A connector plate sits on a raised collar in a robot's cast base, and the joint must keep spray out of the dry room below (IP54). Design the seal.

Datum: the collar's centre. The collar is 140 x 196 mm with 14 mm corners, and its opening is 80 x 128 mm with 12 mm corners. No cutter can reach its top, so it stays as cast and may be uneven by about a millimetre. The plate is flat steel, 4 mm thick.

Four M6 screws stand up through the collar at x = ±56, y = ±84. A nut on each, 10 mm across flats and 5.2 mm high, rests on the collar, and the plate rests on these nuts. Connector nuts under the plate reach to x = ±36 and y = ±60. The plate may be lifted off for repair. One per robot, 150 robots a year.

The nuts fix the gap at 5.2 mm, but the cast face makes it vary by about a millimetre. A thin or hard gasket would leak at the low spots. I use soft closed-cell EPDM foam, 8 mm thick. Squeezed to 5.2 mm it gives up 2.8 mm, about a third of its height, so it still presses where the casting dips. Closed cells don't soak up water.

The outline follows the collar, 140 x 196 mm, with the same 80 x 128 mm opening. This leaves a band 30 to 34 mm wide and 4 mm round the connector nuts.

The stop nuts lie within the gasket's thickness, so its four holes are 12 mm. They clear the nuts' corners, at 11.5 mm, and leave 8 mm of foam to the outer edge.

It is cut from sheet by laser; 150 a year don't call for a cutting die.

CAD program (build123d, mm):

```python
"""Plate gasket."""

import math
from collections import namedtuple
from build123d import *

Round = namedtuple("Round", "x y r")
COLLAR = (140, 196)
COLLAR_OPENING = (80, 128)
COLLAR_HOLES = (112, 168)
PLATE_GASKET = (8, 5.2)


def outline(*nodes):
    """A face through nodes, anticlockwise: a corner (x, y) or (x, y, radius), or a Round that the outline runs about (r < 0: hollow)."""
    count, runs, edges = len(nodes), [], []
    wrap = [n.r if isinstance(n, Round) else 0 for n in nodes]
    for k in range(count):
        a, b, ra, rb = Vector(*nodes[k][:2]), Vector(*nodes[(k + 1) % count][:2]), wrap[k], wrap[(k + 1) % count]
        way = (b - a).normalized().rotate(Axis.Z, math.degrees(math.asin((ra - rb) / (b - a).length)))
        out = way.rotate(Axis.Z, -90)
        runs.append([a + out * ra, b + out * rb, way])
    for k, node in enumerate(nodes):
        if not wrap[k] and len(node) > 2:
            back = node[2] * math.tan(math.radians(runs[k - 1][2].get_angle(runs[k][2])) / 2)
            runs[k - 1][1] -= runs[k - 1][2] * back
            runs[k][0] += runs[k][2] * back
    for before, run in zip(runs[-1:] + runs, runs):
        if (before[1] - run[0]).length > 1e-6:
            edges.append(Edge.make_tangent_arc(before[1], before[2], run[0]))
        assert (run[1] - run[0]).dot(run[2]) > 0, f"the radii overlap at {run[0]}"
        edges.append(Edge.make_line(run[0], run[1]))
    return Face(Wire(edges))


def tile(wide, high, r, at=(0, 0), turn=0):
    corners = [(x * wide / 2, y * high / 2, r) for x, y in ((1, -1), (1, 1), (-1, 1), (-1, -1))]
    return outline(*corners).moved(Location(at, turn))


def prism(face, z0, z1, edge=0):
    solid = Solid.extrude(face, (0, 0, z1 - z0)).translate((0, 0, z0))
    return solid.fillet(edge, solid.edges().group_by(Axis.Z)[0] + solid.edges().group_by(Axis.Z)[-1]) if edge else solid


def rod(d, z0, z1, at=(0, 0), plane=Plane.XY):
    return Solid.make_cylinder(d / 2, abs(z1 - z0), Plane(origin=(*at, min(z0, z1)))).moved(plane.location)


def cut(*tools):
    add(list(tools), mode=Mode.SUBTRACT)


def holes(points, d, z0, z1, plane=Plane.XY):
    cut(*(rod(d, z0, z1, p, plane) for p in points))


def collar_screws(at=(0, 0)):
    return [(at[0] + x * COLLAR_HOLES[0] / 2, at[1] + y * COLLAR_HOLES[1] / 2) for x in (-1, 1) for y in (-1, 1)]


def collar_opening(at=(0, 0)):
    return tile(*COLLAR_OPENING, 12, at)


with BuildPart() as gasket:
    add(prism(tile(*COLLAR, 14), 0, PLATE_GASKET[0]))
    cut(prism(collar_opening(), 0, PLATE_GASKET[0]))
    holes(collar_screws(), 12, 0, PLATE_GASKET[0])

result = gasket.part
```
